An operator changes the glue cartridge of a dispensing head by hand, and needs a grip that holds the cartridge's air cap down against 0.5 MPa on a 46 mm bore, about 830 N. Upward from the rim of the 120 °C heater sleeve, which has an M56 x 3 outside thread 14 mm long with a 1.5 mm chamfer, the cartridge's rim stands at 26 mm and the top of the cap's 50 mm flange at 30 mm; the cap's 12 mm boss rises through the grip and has a retaining ring at 36.2 mm, by which the grip lifts the cap. The cap's seal is clear of the cartridge once it has risen 6.3 mm, and by then the grip must still hold; 200 are made a year.

A bare hand turns this next to 120 °C metal, so it is phenolic laminate, which conducts little and stays stiff when hot. It is turned from rod, and its flutes are then milled.

The ring reaches 11 mm down over the sleeve, which gives just over three turns of thread below the chamfer. With 0.2 mm of play under the retaining ring, the seal is clear after 6.5 mm, when 3 mm of thread is left below the sleeve's chamfer. That is a full turn, which still holds all round, at 830/(π x 56 x 3/2) = 3.1 MPa. A reach of 9 mm would leave 1 mm, a third of a turn, on one side only, and under 830 N the ring could tip and fly off before the cartridge has vented. In service 9.5 mm of thread holds, and sees about 830/(π x 56 x 9.5/2) = 1.0 MPa in shear.

The 6 mm top plate has a 12.5 mm hole, so the ring turns while the cap and its hose stand still. A relief groove ends the thread.

Outside it is 72 mm, with ten flutes 2.5 mm deep for the fingers. They stop 3 mm above the thread and leave its 8 mm wall whole.

CAD program (FreeCAD, mm):

```python
"""Cap ring. The insulating grip. It holds cap and cartridge down, and draws the cap's seal out, which vents the cartridge, before its thread lets go. Z = 0 is the underside of its top plate, 30 mm above the sleeve's rim."""

import math

import FreeCAD as App
import Part
from FreeCAD import Vector

CARTRIDGE_PROUD = 26
SLEEVE_D = 56
CAP_PITCH = 3
CAP_GRIP = 11  # a full turn of thread still holds as the seal clears
CAP_THREAD_L = 14
CAP_T = 4
CAP_RING_D = 72
CAP_RING_T = 6
CAP_RING_HOLE = 12.5
FLUTES = (10, 16, 2.5, 30)


def turned(profile):
    """Revolves a profile of (diameter, z) about Z."""
    points = [Vector(d / 2, 0, z) for d, z in profile]
    face = Part.Face(Part.makePolygon(points + points[:1]))
    return face.revolve(Vector(0, 0, 0), Vector(0, 0, 1), 360)


def flute_centres():
    count, d, deep, _ = FLUTES
    r = (CAP_RING_D + d) / 2 - deep
    angles = [math.radians((360 * i + 180) / count) for i in range(count)]
    return [(r * math.cos(a), r * math.sin(a)) for a in angles]


(_, flute, _, long), rim, core = FLUTES, -CAP_T - CARTRIDGE_PROUD - CAP_GRIP, SLEEVE_D - CAP_PITCH
thread_end = rim + CAP_THREAD_L
part = turned([(CAP_RING_HOLE, CAP_RING_T), (CAP_RING_D - 2, CAP_RING_T), (CAP_RING_D, CAP_RING_T - 1),
               (CAP_RING_D, rim + 1), (CAP_RING_D - 2, rim), (SLEEVE_D, rim), (SLEEVE_D, thread_end), (SLEEVE_D + 1, thread_end),
               (SLEEVE_D + 1, thread_end + 2 * CAP_PITCH), (core, thread_end + 2 * CAP_PITCH), (core, 0), (CAP_RING_HOLE, 0)])
part = part.cut([Part.makeCylinder(flute / 2, long, Vector(x, y, CAP_RING_T - long)) for x, y in flute_centres()])

result = part.removeSplitter()
Part.show(result)
```
